- Outer housing of a toy robot's power unit; children build on its front.
- Datum: middle of the foot; x across, y to the back, z up, in mm.
- Inside: a gear frame, x ±14.4, y ±12.8, z 1.6 to 102.4. From z 30.3 to 65.7 its front lies at y -9.6.
- Back: a cover of 29.1 x 101.1, flush at y 14.4, with five latches 4.4 wide. Their barbs lie from y 4.8 to 6.3, on each side at z 48 and 88, and in the foot at x 0.
- Sides: 4.8 pins at y ±8, z 8, 16, 72 and 80; their 6.0 collars sink in 0.8. A 4.75 axle turns at y 0, z 24.
- Top: a 6.0 collar turns at the centre.
- Front: 4.8 x 1.7 studs on an 8 mm grid, four across. From z 32 to 64, a 3.2 plate must finish flush.
- Track beams start at x ±16.1.
- Pins go in with about 10 N. 50,000 a year.

Frame and cover both enter from behind, so I make one deep ABS tub, injection moulded, with no joint on the front or sides. It measures 31.8 x 28.8 x 103.8 mm. The side walls are 1.2 mm at the mouth and draft thickens them to 1.4 at the front, which leaves the frame only 0.06 mm per side there.

The front wall is 1.5 mm and steps back 3.2 mm between z 32 and 64, inside as well as outside, so its thickness stays even and a plate finishes flush. Studs are bored 3.2 mm and also take a bar. A shallow sunk panel replaces the second row.

Slides form the side holes, the latch slots and the openings in foot and top. Each pin hole has a 6.2 x 0.8 mm counterbore. Its floor is as thin as 0.43 mm, so it only stops the collar, and the frame close behind must back it up.

The part in CadQuery (millimetres):

```python
"""Column shell."""

import math

import cadquery as cq

PITCH = 8.0
PLATE = 3.2
BRICK = 3 * PLATE
PLAY = 0.1  # each side of a piece stays this far inside the grid
FOUR = 4 * PITCH - 2 * PLAY
WALL = 1.5
STUD_D, STUD_H = 4.8, 1.7
BAR_D = 3.2
HOLE_D, SINK_D, SINK_H = 4.9, 6.2, 0.8  # pin hole and its counterbore
DRAFT = 0.6
COLUMN_H, COLUMN_D = 13 * PITCH, 3 * BRICK
FRONT, BACK = -COLUMN_D / 2, COLUMN_D / 2
WAIST = (4 * PITCH, 8 * PITCH)  # the panel that is set back by one plate
SHELL_WALL = 1.2  # at the open back
HOLE_ROWS = (PITCH, 2 * PITCH, 9 * PITCH, 10 * PITCH)
SIDE_HOLES = [(y, z) for y in (-PITCH, PITCH) for z in HOLE_ROWS]
LATCH_Y, LATCH_ZS, LATCH_SLOT = 5.6, (6 * PITCH, 11 * PITCH), (1.8, 4.8)
PANEL_Z, PANEL = 11.0, (28.4, 3.6, 0.5)  # sunk panel in place of the second row of studs
SEAM_Z, SEAM, SEAM_TAB_X, SEAM_TAB = 14.1, 0.3, 12.9, (0.8, 1.7, 0.5)  # seam over that panel, with a small rib near each end
OUTPUT_Z = 3 * PITCH


def level(z):
    return cq.Workplane("XY", origin=(0, 0, z))


def side(x):
    """The plane of a side of the column: across it y, up z."""
    return cq.Workplane("YZ", origin=(x, 0, 0))


def facing_front(y):
    return cq.Workplane("XZ", origin=(0, y, 0))


def studs(body, points, on):
    stud = (
        cq.Workplane()
        .circle(STUD_D / 2)
        .extrude(STUD_H)
        .faces(">Z")
        .edges()
        .fillet(0.2)
        .cut(cq.Workplane().circle(BAR_D / 2).extrude(STUD_H))
        .val()
    )
    return body.copyWorkplane(on).pushPoints(points).eachpoint(lambda loc: stud.moved(loc), True, combine=True)


def waist(y, grow):
    low, high = WAIST[0] - grow, WAIST[1] + grow
    lean = PLATE * math.tan(math.radians(DRAFT))
    return (
        cq.Workplane("YZ")
        .polyline([(y, low), (y + PLATE, low + lean), (y + PLATE, high - lean), (y, high)])
        .close()
        .extrude(FOUR, both=True)
    )


def column_room():
    mouth = (
        cq.Sketch()
        .rect(FOUR - 2 * SHELL_WALL, COLUMN_H - 2 * PLAY - 2 * SHELL_WALL)
        .vertices()
        .fillet(0.5)
    )
    return (
        cq.Workplane("XZ", origin=(0, BACK, COLUMN_H / 2))
        .placeSketch(mouth)
        .extrude(COLUMN_D - WALL, taper=0.5)
        .cut(waist(FRONT + WALL, WALL))
    )


shell = (
    facing_front(BACK)
    .moveTo(0, COLUMN_H / 2)
    .rect(FOUR, COLUMN_H - 2 * PLAY)
    .extrude(COLUMN_D)
    .cut(waist(FRONT, PLAY))
    .cut(column_room())
)

rows = [PITCH * (n + 0.5) for n in range(round(COLUMN_H / PITCH)) if n != PANEL_Z // PITCH]
columns = [PITCH * (n - 1.5) for n in range(4)]
shell = studs(shell, [(x, z) for x in columns for z in rows if not WAIST[0] < z < WAIST[1]], facing_front(FRONT))
shell = studs(shell, [(x, z) for x in columns for z in rows if WAIST[0] < z < WAIST[1]], facing_front(FRONT + PLATE))

shell = (
    shell.copyWorkplane(facing_front(FRONT))
    .moveTo(0, PANEL_Z)
    .rect(*PANEL[:2])
    .cutBlind(-PANEL[2])
    .copyWorkplane(facing_front(FRONT))
    .moveTo(0, SEAM_Z)
    .rect(FOUR, SEAM)
    .cutBlind(-SEAM / 2)
    .copyWorkplane(facing_front(FRONT))
    .pushPoints([(way * SEAM_TAB_X, SEAM_Z + (SEAM + SEAM_TAB[1]) / 2) for way in (1, -1)])
    .rect(*SEAM_TAB[:2])
    .extrude(SEAM_TAB[2])
)

for way in (1, -1):
    outside = side(way * FOUR / 2)
    shell = (
        shell.copyWorkplane(outside)
        .pushPoints(SIDE_HOLES)
        .circle(SINK_D / 2)
        .cutBlind(-way * SINK_H)  # a pin's collar stops on the floor of the counterbore
        .copyWorkplane(outside)
        .pushPoints(SIDE_HOLES)
        .circle((HOLE_D + PLAY) / 2)
        .cutBlind(-way * WALL)
        .copyWorkplane(outside)
        .pushPoints([(0, OUTPUT_Z)])
        .circle(SINK_D / 2)
        .cutBlind(-way * WALL)
        .copyWorkplane(outside)
        .pushPoints([(LATCH_Y, z) for z in LATCH_ZS])
        .rect(*LATCH_SLOT)
        .cutBlind(-way * WALL)
    )

# fifth latch
shell = shell.copyWorkplane(level(PLAY)).moveTo(0, LATCH_Y).rect(*LATCH_SLOT[::-1]).cutBlind(WALL)
# for the head pin
shell = shell.copyWorkplane(level(COLUMN_H - PLAY)).circle(SINK_D / 2).cutBlind(-WALL)

result = shell
```
